At the top rear of a cleaning robot this part ties the two steel side walls together and carries the lid's hinges, the top cover and the rear cover's upper edge. From the robot's middle, the hinge axis in plan and the level on which hinges and top cover stand, with y rearward, the hinge feet have holes at x ±84 and ±100, y 24, the top cover at x ±190, y 12 and x ±130, y 119, the walls' inner faces at x ±226 have holes at y 27 and 69, z −16, and the rear cover is screwed at x ±130, z −32 to a face at y 137, all for M4. The hinges' 10 mm wide necks at x ±92 swing down to z −3.5 as far back as y 2, a stop button hangs down to z −22 at x −140, y 79, with its 27 mm nut at z 13, and behind y −8 the water tanks reach up to z −9 and back to y 127, while ahead of that they rise to z 15, and under the button only to z −40; each hinge holds 2.5 N m, and 1,500 are needed a year.

Only 9 mm lie between the hinges' level and the tanks, too little for a tube. A 2 mm sheet of S235 fits, and its edges, bent down outside the tanks, give it stiffness. It is laser-cut, folded and powder coated.

Three tabs do the joining. One on each side drops 26 mm along the wall, and one at the rear, 300 mm wide, drops 42 mm and takes the rear cover. Sheet this thin holds no useful M4 thread, so the screw holes are 5.4 mm, for pressed-in nuts.

The hinge necks dip below the sheet's top, so the front edge is set back to y 6 between x ±110, 4 mm behind them. Outside the hinges it comes forward to y −3. A 52 mm hole lets the stop button through, whose nut stays 13 mm above the sheet. There is also a 190 × 60 mm window in the middle, and the rear corners are cut off.

The model, in FreeCAD:

```python
"""Cross bar. The origin lies on the floor between the robot's wheels; the hinge axis is at y 153, and the hinges stand at z 506."""

import FreeCAD as App
import Part
from FreeCAD import Vector
from math import sqrt

SIDES = (1, -1)  # left, right
X, Y, Z = Vector(1, 0, 0), Vector(0, 1, 0), Vector(0, 0, 1)


def both_sides(half):
    """A symmetric outline from the corners of its half with x > 0."""
    return half + [(-x, y) for x, y in reversed(half)]


def drill(d, spots, along):
    """Cutters for holes through the wall at each spot."""
    return [Part.makeCylinder(d / 2, 9, Vector(*at) - along * 4.5, along) for at in spots]


def at_height(z, spots):
    return [(spot[0], spot[1], z) for spot in spots]


def left_and_right(spots):
    return [(s * spot[0], *spot[1:]) for s in SIDES for spot in spots]


RIM_Z = 506
LID_SEAM_Y = 125
SIDE_X = 228  # outer face of the steel side plates
REAR_FRAME_Y = 290  # rear face of the steel that the rear cover is screwed to
REAR_SCREWS = [(s * 130, REAR_FRAME_Y, 474) for s in SIDES]
HINGE_X = 92
HINGE_Y = LID_SEAM_Y + 28
TOP_SCREWS = [(s * x, y, RIM_Z) for s in SIDES for x, y in ((190, 165), (130, 272))]
STOP_BUTTON = (-140, 232, 526)
SHEET = 2
WALL_SCREWS = [(180, 490), (222, 490)]  # (y, z) in the side plates
HINGE_SCREWS = left_and_right([(HINGE_X + k * 8, HINGE_Y + 24) for k in SIDES])
CLINCH = {4: 5.4}  # holes for self-clinching nuts, which give 2 mm sheet its threads


def folded_tab(corner, out, width, drop):
    """A tab folded down from the sheet, with its bend. Its outer top corner runs from corner along width."""
    def at(u, v):
        """The point u inward and v down from the corner."""
        return corner - out * u - Z * v

    r = 2 * SHEET
    outer = r - r * sqrt(0.5)
    inner = r - SHEET * sqrt(0.5)
    section = [
        Part.Arc(at(r, 0), at(outer, outer), at(0, r)),
        Part.LineSegment(at(0, r), at(0, drop)),
        Part.LineSegment(at(0, drop), at(SHEET, drop)),
        Part.LineSegment(at(SHEET, drop), at(SHEET, r)),
        Part.Arc(at(SHEET, r), at(inner, inner), at(r, SHEET)),
        Part.LineSegment(at(r, SHEET), at(r, 0)),
    ]
    tab = Part.Face(Part.Wire([piece.toShape() for piece in section])).extrude(width)
    lower_corners = [e for e in tab.Edges
                     if abs(e.Length - SHEET) < 1e-4 and abs(e.CenterOfMass.z - (corner.z - drop)) < 1e-4]
    return tab.makeFillet(4, lower_corners)


# A steel tray between the side plates, with tabs at its sides and its back folded down
inner_x = SIDE_X - SHEET
flat = inner_x - 2 * SHEET
tab_y0, tab_y1 = HINGE_Y - 3, 236

corners = both_sides([(HINGE_X + 18, HINGE_Y + 6), (170, HINGE_Y - 3), (flat, tab_y0), (flat, tab_y1), (150, REAR_FRAME_Y - 2 * SHEET)])
points = [Vector(x, y, RIM_Z - SHEET) for x, y in corners]
sheet = Part.Face(Part.makePolygon(points + points[:1])).extrude(Z * SHEET)

tabs = [folded_tab(Vector(s * inner_x, tab_y0, RIM_Z), X * s, Y * (tab_y1 - tab_y0), 26) for s in SIDES]
tabs.append(folded_tab(Vector(-150, REAR_FRAME_Y, RIM_Z), Y, X * 300, 42))
part = sheet.multiFuse(tabs).removeSplitter()

opening = Part.makeBox(190, 60, SHEET, Vector(-95, 232 - 30, RIM_Z - SHEET))
opening = opening.makeFillet(15, [e for e in opening.Edges if e.BoundBox.XLength < 0.01 and e.BoundBox.YLength < 0.01])

cutters = [opening]
cutters += drill(52, at_height(RIM_Z, [STOP_BUTTON]), Z)
cutters += drill(CLINCH[4], at_height(RIM_Z, TOP_SCREWS + HINGE_SCREWS), Z)
cutters += drill(CLINCH[4], left_and_right([(SIDE_X - SHEET, y, z) for y, z in WALL_SCREWS]), X)
cutters += drill(CLINCH[4], REAR_SCREWS, Y)

result = part.cut(cutters).removeSplitter()
Part.show(result)
```
